Under each motor pod of a crop-spraying drone hangs a tube with a nozzle at its end. This part joins the tube to the pod.

Heights are from the pod's flat underside, on the motor's axis. The pod has two M3 threads, 7.5 mm deep, 12.5 mm either side of the axis and in line across the arm. The tube is 14 mm outside and its top touches the pod. It has a 3.1 mm hole for a locating screw 5 mm down, facing outboard. A hose enters the tube through a slot that starts 52 mm down, and must stay free. The pod's motor screws are reached from below, 25 mm or more from the axis.

Crop or a careless hand can push the nozzle sideways with 20 N, 212 mm down. Expect spray and daily rinsing. 1,600 a year.

A 20 N push at 212 mm is 4.2 N m at the pod. The part is round apart from its holes, so I turn it from 6061-T6 and drill it in a jig.

The flange is 32 mm across and 10 thick. Rocking on its edge, it pulls the more loaded screw with about 150 N, which is little for an M3 in aluminium. The neck is 18 mm, so the 5.5 mm heads of cap screws at 12.5 mm clear it by 0.75 mm.

The neck runs to 50 mm, as long as the hose slot allows. The bore is 14.1 mm, because drawn tube is used as it comes. Over that length 0.1 mm of play lets the nozzle's tip move only about 0.4 mm. A shorter socket would let it wag more.

An M3 thread through the rim, 5 mm down and nearly 9 mm long, takes the locating screw, which stops the tube from turning or dropping out.

The model, in FreeCAD:

```python
"""Rod flange."""

import FreeCAD as App
import Part
from FreeCAD import Vector

CLEAR = {2.5: 2.9, 3: 3.4, 4: 4.5, 5: 5.5, 6: 6.4}  # clearance holes
LEAD_IN = 0.5
TUBE_PLAY = 0.1  # plain tube stays as drawn, so its sockets are bored this much over
FLANGE_SCREW_Y = 12.5
FLANGE_D, FLANGE_T, FLANGE_NECK_D, FLANGE_L = 32, 10, 18, 50
ROD_D = 14
ROD_SEAT_D = ROD_D + TUBE_PLAY


def turned(profile):
    """Revolves points (radius, z) about Z."""
    points = [Vector(r, 0, z) for r, z in profile]
    face = Part.Face(Part.makePolygon(points + points[:1]))
    return face.revolve(Vector(0, 0, 0), Vector(0, 0, 1), 360)


bore = ROD_SEAT_D / 2
flange = turned([(bore, 0), (FLANGE_D / 2, 0), (FLANGE_D / 2, -FLANGE_T + LEAD_IN), (FLANGE_D / 2 - LEAD_IN, -FLANGE_T), (FLANGE_NECK_D / 2, -FLANGE_T),
                 (FLANGE_NECK_D / 2, -FLANGE_L + LEAD_IN), (FLANGE_NECK_D / 2 - LEAD_IN, -FLANGE_L), (bore + LEAD_IN, -FLANGE_L), (bore, -FLANGE_L + LEAD_IN)])
holes = [Part.makeCylinder(CLEAR[3] / 2, FLANGE_T + 2, Vector(0, y, -FLANGE_T - 1))
         for y in (-FLANGE_SCREW_Y, FLANGE_SCREW_Y)]
holes.append(Part.makeCylinder(3 / 2, FLANGE_D, Vector(0, 0, -FLANGE_T / 2), Vector(1, 0, 0)))

result = flange.cut(holes).removeSplitter()
Part.show(result)
```
